The robot's bumper is held forward by a lever on each side, which also reports a touch. Please design the right-hand one, 500,000 a year.

All sizes are from its pivot, an upright post 3.5 mm thick with a shoulder at height 0 and a fixed cover 7 mm above. The bumper's inner face is 21 mm ahead and 28 mm outboard, at heights 0 to 4 mm, and moves back by 4 mm. It is curved, and there it slants 20 degrees from straight across, falling back outboard. The way to it is a notch in the chassis rim, 23 to 35 mm outboard, with its floor at -1 mm. A return spring pulls straight back, 14 mm inboard and 3 mm below the datum. The bumper should feel 1.5 N here.

A light beam crosses a 4 mm slot, 13 mm behind and 27 mm outboard, at heights -1.5 to 4.5 mm. It should break after about 1.5 mm of bumper travel. The place is dusty and gets no grease.

The lever slides dry on its post and on the bumper, so I mould it in acetal. The bumper's face slants, so 1.5 N straight back presses the nose with 1.6 N square to the face, on an arm of 19.8 mm about the pivot. The spring's arm is 14 mm, so it has to pull with 2.3 N, friction aside.

A bar 4.4 mm wide and 3.5 mm thick runs from the spring to the elbow. From there a nose reaches 21 mm forward, with a round end that slides on the bumper's face. The bar sees 32 N mm with the bumper forward, or about 3 MPa. The spring stretches by another 2.4 mm as the bumper moves back, but acetal bears many times this stress.

The hub is 6.7 mm high with a 3.7 mm bore. Its length keeps the lever level, and the cover holds it down with 0.3 mm to spare. A 3 mm peg under the tail takes the spring's hook, below the bar.

The flag is 1.1 mm thick, so it stays clear of the slot's walls as it swings. It ends 11.3 mm behind the pivot, and 1.5 mm of travel brings it to the beam.

The model, in CadQuery:

```python
"""Right lever."""

import math
import cadquery as cq

THIN = 2.0  # small housings and ribs that carry load
DRAFT = 1.0
DEEP_DRAFT = 0.6  # tall hidden walls
BUMPER_INSIDE = 171.2
TUB_FLOOR = 54
LEVER_PIVOT, LEVER_ARM, LEVER_TAIL, LEVER_Z, LEVER_T = (140, 30), 28, 14, 45, 3.5
LEVER_SPRING_Z = 42
LEVER_FLAG = 11.3


def slope(height, draft=DRAFT):
    return height * math.tan(math.radians(draft))


def boss(place, d, root, tip, draft=DRAFT):
    """d is the diameter at the tip."""
    height = abs(tip - root)
    way = cq.Vector(0, 0, math.copysign(1, tip - root))
    cone = cq.Solid.makeCone(d / 2 + slope(height, draft), d / 2, height, cq.Vector(*place, root), way)
    return cq.Workplane(obj=cone)


def pilot(d, mouth, floor):
    """Cored hole with a lead-in, for thread-forming screws and pins."""
    way = math.copysign(1, floor - mouth)
    profile = [(0, mouth), (d / 2 + 0.3, mouth), (d / 2, mouth + 0.3 * way), (d / 2, floor), (0, floor)]
    return cq.Workplane("XZ").polyline(profile).close().revolve(360, (0, 0, 0), (0, 1, 0))


LEVER_ELBOW = (LEVER_PIVOT[0], LEVER_PIVOT[1] + LEVER_ARM)
LEVER_NOSE = math.sqrt((BUMPER_INSIDE + 0.03 - 2) ** 2 - LEVER_ELBOW[1] ** 2) - LEVER_PIVOT[0]

beam = (
    cq.Workplane("XY")
    .moveTo(0, (LEVER_TAIL - LEVER_ARM) / 2)
    .slot2D(LEVER_TAIL + LEVER_ARM + 2 * 2.2, 2 * 2.2, 90)
    .extrude(LEVER_T, taper=DRAFT)
)
nose = (
    cq.Workplane("XY")
    .moveTo(LEVER_NOSE / 2, -LEVER_ARM)
    .slot2D(LEVER_NOSE + 2 * 2, 2 * 2)
    .extrude(LEVER_T, taper=DRAFT)
)
hub = cq.Workplane("XY").circle(7.4 / 2).extrude(LEVER_T, taper=DRAFT)
flag = (
    cq.Workplane("XY")
    .moveTo(-LEVER_FLAG / 2, -LEVER_ARM)
    .rect(LEVER_FLAG, 2 * 0.55)
    .extrude(LEVER_T, taper=DRAFT)
)

result = (
    beam.union(nose)
    .union(hub)
    .union(flag)
    .union(boss((0, 0), 7, 1, TUB_FLOOR - THIN - LEVER_Z - 0.3))
    .union(boss((0, LEVER_TAIL), 3, 1, LEVER_SPRING_Z - LEVER_Z - 3.5, DEEP_DRAFT))
    .cut(pilot(3.7, 0, 8))
)
```
